An angle sensor in a leg prosthesis reads a small magnet that turns with the joint's shaft. This part carries the magnet. The datum is the shaft's end face, on its axis.
- Shaft: steel, with a blind bore 10 mm across and 8 mm deep.
- Magnet: a disc 6 × 2.5 mm, magnetised across its diameter.
- Sensor board: its underside is 5.6 mm beyond the end face, with the sensor chip hanging under it. The magnet's outer face should be 2.5 to 3.5 mm from the board.
- The holder turns inside a fixed bore, 24.5 mm across at the narrower of the two joints.
- The magnet must be centred on the axis and must not slip. The steel shaft must not draw off its field.
- We need 20 a year.

Steel round the magnet would short-circuit its field, so the holder is aluminium and keeps the magnet wholly outside the shaft. It is turned, which makes it easy to keep shank and pocket on one axis.

The shank is 9.94 mm across and 6 mm long. The 0.06 mm of play takes adhesive, and the 8 mm bore leaves 2 mm for the surplus. A 14 mm flange rests on the shaft's end and sets the depth.

The pocket is 6.1 mm across and as deep as the flange, 2.5 mm. The magnet is bonded in flush, with its back level with the shaft's end and its face 3.1 mm from the board. The flange leaves more than 5 mm all round to the fixed bore.

The model, in build123d:

```python
"""Magnet holder."""

from build123d import *

LEAD_IN = 0.4
SHAFT_BORE = 10
MAGNET = (6, 2.5)


def spot(point, z=0, turn=0):
    return Pos(point[0], point[1], z) * Rot(0, 0, turn)


def disc(point, d):
    return Face(Wire.make_circle(d / 2)).moved(spot(point))


def pad(sketch, z0, z1, mode=Mode.ADD, on=Plane.XY):
    """Extrudes one sketch or several between two heights."""
    faces = [f for s in (sketch if isinstance(sketch, list) else [sketch]) for f in s.faces()]
    extrude([f.moved(on.location * Pos(0, 0, min(z0, z1))) for f in faces], amount=abs(z1 - z0), dir=on.z_dir, mode=mode)


def pocket(sketch, z0, z1, on=Plane.XY):
    pad(sketch, z0, z1, Mode.SUBTRACT, on)


def holes(points, d, z0, z1, on=Plane.XY):
    pocket([disc(p, d) for p in points], z0, z1, on)


def spin(section, mode=Mode.ADD, at=Location()):
    """Revolves a half section of (radius, z)."""
    revolve(Face(Wire.make_polygon([(r, 0, z) for r, z in section])).moved(at), Axis.Z.located(at), mode=mode)


def stepped(top, steps):
    """The outside of a shaft from its top down, through (diameter, lower end), with both ends chamfered."""
    points, z = [], top
    for d, end in steps:
        points += [(d / 2, z), (d / 2, end)]
        z = end
    (r0, _), (r1, _) = points[0], points[-1]
    return [(r0 - LEAD_IN, top), (r0, top - LEAD_IN), *points[1:-1], (r1, z + LEAD_IN), (r1 - LEAD_IN, z)]


def solid(outside):
    return [(0, outside[0][1]), *outside, (0, outside[-1][1])]


MAGNET_HOLDER = stepped(MAGNET[1], [(14, 0), (SHAFT_BORE - 0.06, -6)])

with BuildPart() as part:
    spin(solid(MAGNET_HOLDER))
    holes([(0, 0)], MAGNET[0] + 0.1, 0, MAGNET[1])

result = part.part
```
